The rear foot of a squat rack is a hollow steel section that lies across the floor, open at both ends. Each end needs a permanent closure.

- Section: a symmetrical rounded triangle, 78.5 mm wide and 87.5 mm high, with a 2 mm wall. From the middle of its base each half has a flat of 8.7 mm, then arcs of 18° at R70, 65° at R9, 47° at R85 and 50° at R21, with 2 mm straights between them and a 2 mm flat to the crown.
- The section's base is 9 mm above the floor. The closure must not touch the floor.
- It carries no working load, but gets kicked and knocked by weight plates.
- No sharp edges; the foot is painted afterwards.
- 40,000 a year.

Knocks from weight plates call for steel, and a plate welded on cannot be kicked out as a push-in plug can. The material is 3 mm S235.

The main choice is how the plate meets the tube. Flush edges would need exact placing and grinding. This plate follows the section's outline but stands 1 mm proud all round, which gives the weld a corner to lie in and hides small errors of position. It measures about 80.5 × 89.5 mm and still clears the floor by 8 mm.

The outline is made only of arcs and short straights, so there are no sharp corners. It is blanked from strip and tumbled to break the edges. The plate is symmetrical, so the same piece fits either end of the foot.

The part in CadQuery (millimetres):

```python
"""Foot end."""

from math import cos, radians, sin, tan
import cadquery as cq

WALL = 2  # of the foot's section
SHEET = 3
FOOT_LIP = 1
FOOT_ARCS = [(18, 70), (65, 9), (47, 85), (50, 21)]  # half the section from below: angle, outer radius
ARC_FLAT = WALL  # between two arcs


def polar(length, angle):
    return cq.Vector(length * cos(radians(angle)), length * sin(radians(angle)))


def egg(arcs, grow=0):
    """Corners of a rounded triangle, from the arcs of its right half. The foot's section stands on the origin; grow widens it all round, also below."""
    at, heading, half = cq.Vector(0, -grow), 0, []
    for angle, radius in arcs:
        reach = (radius + grow) * tan(radians(angle / 2))
        corner = at + polar(reach, heading)
        half.append((corner, radius + grow))
        heading += angle
        at = corner + polar(reach + ARC_FLAT, heading)
    right = [(p.x - at.x, p.y, r) for p, r in half]
    return right + [(-x, y, r) for x, y, r in reversed(right)]


def outline(corners):
    """A closed outline from its corners (x, y, radius)."""
    arcs = []
    for before, (x, y, radius), after in zip(corners[-1:] + corners, corners, corners[1:] + corners[:1]):
        at = cq.Vector(x, y)
        back, on = [(cq.Vector(c[0], c[1]) - at).normalized() for c in (before, after)]
        reach = radius / tan(back.getAngle(on) / 2)
        arcs.append((at + back * reach, at + on * reach))
    last = arcs[-1][1]
    face = cq.Workplane("XY").moveTo(last.x, last.y)
    for start, end in arcs:
        face = face.lineTo(start.x, start.y).tangentArcPoint((end.x, end.y), relative=False)
    return face.close()


corners = egg(FOOT_ARCS, FOOT_LIP)
thickness = SHEET

result = outline(corners).extrude(thickness)
```
